A road wheel of our tracked robot is a pair of equal discs, held 17 mm apart by three hexagon standoffs, 4.7 mm across flats, on a radius of 8.2 mm. M3 cap screws with 5.5 mm heads hold them from outside. This note is for the disc.

Each disc holds one ball bearing, 10 mm outside and 4 mm wide. Its shields end at 8.6 mm diameter, and only the outer ring may be touched. The bearing's inner face should lie 9 mm from the wheel's middle plane.

The wheel rolls on the inside of a plastic track, 17.5 mm from the axis. The track's smooth rail starts 10.3 mm from the middle plane, outside a row of open windows, and the disc needs at least 1 mm of width on it. Guide horns pass between the discs. The worst load on a wheel is 50 N. Dusty floors, indoors; 4,800 a year.

The rail sets the thickness. The disc starts 8.5 mm from the middle plane, so 3 mm sheet reaches 11.5 mm and puts 1.2 mm on the rail; 2 mm sheet would leave only 0.2 mm.

I laser cut the 35 mm disc from aluminium 5052-H32. A laser can't hold a bearing fit, so the seat and the screw holes are machined afterwards in one set-up, which keeps them true to each other.

The seat is 9.99 mm across, a light press, and 2.5 mm deep. It leaves a shoulder 0.5 mm thick with an 8.8 mm opening, which stops the outer ring at the right depth and stays clear of the shield. The bearing stands 1.5 mm proud.

Three curved windows between the screws lighten the disc and leave a rim of 3.2 mm. Each disc carries half of the 50 N.

CAD program (FreeCAD, mm):

```python
"""Wheel disc. z = 0 is its inner face, 8.5 mm from the wheel's middle plane, and z points outward."""

import math
import FreeCAD as App
import Part
from FreeCAD import Vector

WHEEL_D, SPOKES = 35, 3
WHEEL_T = 3
STANDOFF_R = 8.2
DISC_HOLE_D = 3.2
WINDOW_RADII, WINDOW_ANGLE, WINDOW_CORNER = (10, 14.3), 88, 1.3
SMALL_HOLE_R, SMALL_HOLE_D = 7.4, 2.5
BEARING_SEAT_D = 9.99  # the middle of N7
SHOULDER_D, SHOULDER_T = 8.8, 0.5  # stops the outer ring
EDGE = 0.3


def polar(radius, angle):
    return Vector(radius * math.cos(math.radians(angle)), radius * math.sin(math.radians(angle)), 0)


def spoke_cuts():
    """What every disc loses: three curved windows, the standoffs' screw holes and three small holes between these."""
    inner, outer = [[polar(r, a) for a in (-WINDOW_ANGLE / 2, 0, WINDOW_ANGLE / 2)] for r in WINDOW_RADII]
    outline = Part.Wire([
        Part.Arc(*inner).toShape(),
        Part.makeLine(inner[2], outer[2]),
        Part.Arc(*outer).toShape(),
        Part.makeLine(outer[0], inner[0]),
    ])
    window = Part.Face(outline).extrude(Vector(0, 0, WHEEL_T))
    corners = [e for e in window.Edges if e.BoundBox.ZLength > WHEEL_T / 2]
    window = window.makeFillet(WINDOW_CORNER, corners)

    cuts = []
    for i in range(SPOKES):
        angle = i * 360 / SPOKES
        between = angle + 180 / SPOKES
        cuts.append(window.rotated(Vector(0, 0, 0), Vector(0, 0, 1), between))
        cuts.append(Part.makeCylinder(DISC_HOLE_D / 2, WHEEL_T, polar(STANDOFF_R, angle)))
        cuts.append(Part.makeCylinder(SMALL_HOLE_D / 2, WHEEL_T, polar(SMALL_HOLE_R, between)))
    return cuts


disc = Part.makeCylinder(WHEEL_D / 2, WHEEL_T)
for tool in spoke_cuts():
    disc = disc.cut(tool)
disc = disc.cut(Part.makeCylinder(SHOULDER_D / 2, WHEEL_T))
# seat for the MR105 bearing
disc = disc.cut(Part.makeCylinder(BEARING_SEAT_D / 2, WHEEL_T - SHOULDER_T, Vector(0, 0, SHOULDER_T)))
disc = disc.cut(Part.makeCone(BEARING_SEAT_D / 2, BEARING_SEAT_D / 2 + EDGE, EDGE, Vector(0, 0, WHEEL_T - EDGE)))

result = disc
Part.show(result)
```
